Dirty water has to leave a robot's mop roller before the nap meets the floor again. This part strips it off along the whole 218 mm roller and keeps fluff out of the trough behind. From the roller's axis, the nap's surface is at 20 mm radius and runs downward here at 240 rpm. The trough's rim lies 5 mm up, from 25.75 to 38.25 mm behind, with 1.5 mm walls and two pegs, about 3 mm thick, 35.75 mm behind and 90 mm to either side of the middle. A ledge leaves 1.3 mm above the rim. The roller's motor peaks at 1.5 N m. Staff lift the part off to rinse it; 1,000 a year.

One flat strip of 1 mm stainless does both jobs, cut by laser and then deburred on both faces, slots included: staff hold it in their hands, and a burr would also tear the nap. It fits under the ledge with 0.3 mm to spare, so it needs no screws: the pegs locate it, and the ledge holds it down. The roller pushes on the edge ahead of the trough, so the strip tips on the front rim until its rear, 12.5 mm behind, has risen 0.3 mm to the ledge. The front edge sinks by only 0.3 x 6.9/12.5 = 0.17 mm.

At rim height the nap's surface is 19.4 mm behind the axis. The front edge stands at 18.9 mm, so it presses 0.5 mm into the pile. It overhangs the trough by 6.9 mm. If the motor's whole peak torque acted on the edge, 1.5/0.02 = 75 N would bend it over the front rim with 75 x 6.9/36 = 14 MPa. The front row of slots is the weak spot: it leaves 218 - 8 x 23 = 34 mm of steel. It begins 2.25 mm behind the front of the rim, where 10.25/12.5 = 0.82 of the moment is left, so the stress is 75 x 6.9 x 0.82/(34/6) = 75 MPa. Stainless yields at about 200 MPa, so this is harmless.

Sixteen slots, 23 x 1 mm in two rows, lie over the trough's opening. They let water through and hold back fluff. The holes for the pegs are slots too, 5 x 3.1 mm, because a moulded trough shrinks along its length by an amount that varies.

The part in CadQuery (millimetres):

```python
"""Scraper. Its front edge strips the roller; its slots strain the water that runs into the trough. It lifts off its two pegs.

The roller's axis lies at y = 80, and y runs to the rear; z = 0 is the strip's underside, on the trough's rim, 5 above that axis."""

import math
import cadquery as cq


def pair(*points):
    """Each point and its mirror image across the robot's middle."""
    return [(side * x, *rest) for x, *rest in points for side in (1, -1)]


ROLLER_Y = 80
ROLLER_D = 40
ROLLER_L = 218
ROLLER_Z = ROLLER_D / 2
TROUGH_Y = 112
TROUGH_W = 12.5
TROUGH_PEGS = pair((90, 115.75))
SCRAPER_Z = 25
SCRAPER_T = 1
STRAINER_SLOT = 1

TROUGH_REAR = TROUGH_Y + TROUGH_W / 2
SCRAPER_EDGE = ROLLER_Y + math.sqrt((ROLLER_D / 2) ** 2 - (SCRAPER_Z - ROLLER_Z) ** 2) - 0.5  # it presses into the nap

blade = (
    cq.Workplane("XY")
    .center(0, (SCRAPER_EDGE + TROUGH_REAR) / 2)
    .rect(ROLLER_L, TROUGH_REAR - SCRAPER_EDGE)
    .extrude(SCRAPER_T)
    .edges("|Z")
    .fillet(1.5)
)
strainer = (
    cq.Workplane("XY")
    .center(0, TROUGH_Y - 2)
    .rarray(26, 3, 8, 2)
    .rect(23, STRAINER_SLOT)
    .extrude(SCRAPER_T)
)
pegs = cq.Workplane("XY").pushPoints(TROUGH_PEGS).slot2D(5, 3.1).extrude(SCRAPER_T)  # slots take up the moulded trough's shrinkage

result = blade.cut(strainer).cut(pegs)
```
